A photoelectric sensor with an M18 body and a 24 mm hexagon head has to look along a conveyor at the front of an arriving pile, from a point midway between two chains that leave 139 mm clear. The only support nearby is a 50 mm square cross tube with 6 mm corners, and the sensor's axis must lie 84.5 mm above that tube's centre line, at right angles to its vertical face on the side away from the pile; the pile comes to a stop over the tube, 25 mm short of that face. The sensor weighs 60 g, but falling debris or a hand may knock it with 200 N; the place is dusty and damp, and 120 holders are needed a year.

The holder is a single upright tongue of 6 mm S235, laser-cut and tumbled, and welded to the tube's vertical face. It needs no bend, because the sensor's axis is already at right angles to that face.

Its lower edge lies at the tube's centre line. That gives a 25 mm overlap, of which 19 mm bears on the flat below the tube's rounded corner. The top is a half circle round an 18.5 mm hole, which lets the M18 body through.

The tongue is 36 mm wide, so the 24 mm hexagon seats fully and 8.75 mm of metal remains beside the hole. A 200 N knock acts 65.5 mm above the flat: 13.1 N m on a 36 × 6 mm section, or 61 MPa.

The part in CadQuery (millimetres):

```python
"""Arrival tab. The origin is on the sensor's axis, in the middle of the plate's thickness; y points up, and the tube's centre line is at y = -84.5."""

import math
import cadquery as cq

CLEAR = {4: 4.5, 6: 6.6, 8: 9, 10: 11, 12: 13.5, 16: 17.5, 18: 18.5, 24: 25}
UCP205_HEIGHT = 36.5
CHAIN_16A_2_PITCH, CHAIN_16A_2_ROLLER = 25.4, 15.88  # ISO 606
SENSOR_D = 18
TUBE = 80
CONVEYOR_SPROCKET_TEETH = 14


def pitch_radius(pitch, teeth):
    return pitch / 2 / math.sin(math.pi / teeth)


CONVEYOR_PAD_H = 50
CONVEYOR_Z = TUBE + CONVEYOR_PAD_H + UCP205_HEIGHT
TRACK = (12, 25)
TRACK_GAP = 0.15
TRACK_TOP_Z = round(CONVEYOR_Z + pitch_radius(CHAIN_16A_2_PITCH, CONVEYOR_SPROCKET_TEETH) - CHAIN_16A_2_ROLLER / 2 - TRACK_GAP, 1)
TIE = 50
TIE_Z = TRACK_TOP_Z - TRACK[1] - TIE / 2
ARRIVAL_Z, ARRIVAL_TAB_W = 250, 36  # the height of the sensor's axis above the floor, and the tongue's width
SENSOR_TAB_T = 6

tab = (
    cq.Workplane("XY")
    .moveTo(-ARRIVAL_TAB_W / 2, 0)
    .lineTo(-ARRIVAL_TAB_W / 2, TIE_Z - ARRIVAL_Z)
    .lineTo(ARRIVAL_TAB_W / 2, TIE_Z - ARRIVAL_Z)
    .lineTo(ARRIVAL_TAB_W / 2, 0)
    .threePointArc((0, ARRIVAL_TAB_W / 2), (-ARRIVAL_TAB_W / 2, 0))
    .close()
    .moveTo(0, 0)
    .circle(CLEAR[SENSOR_D] / 2)
    .extrude(SENSOR_TAB_T / 2, both=True)
)

result = tab
```
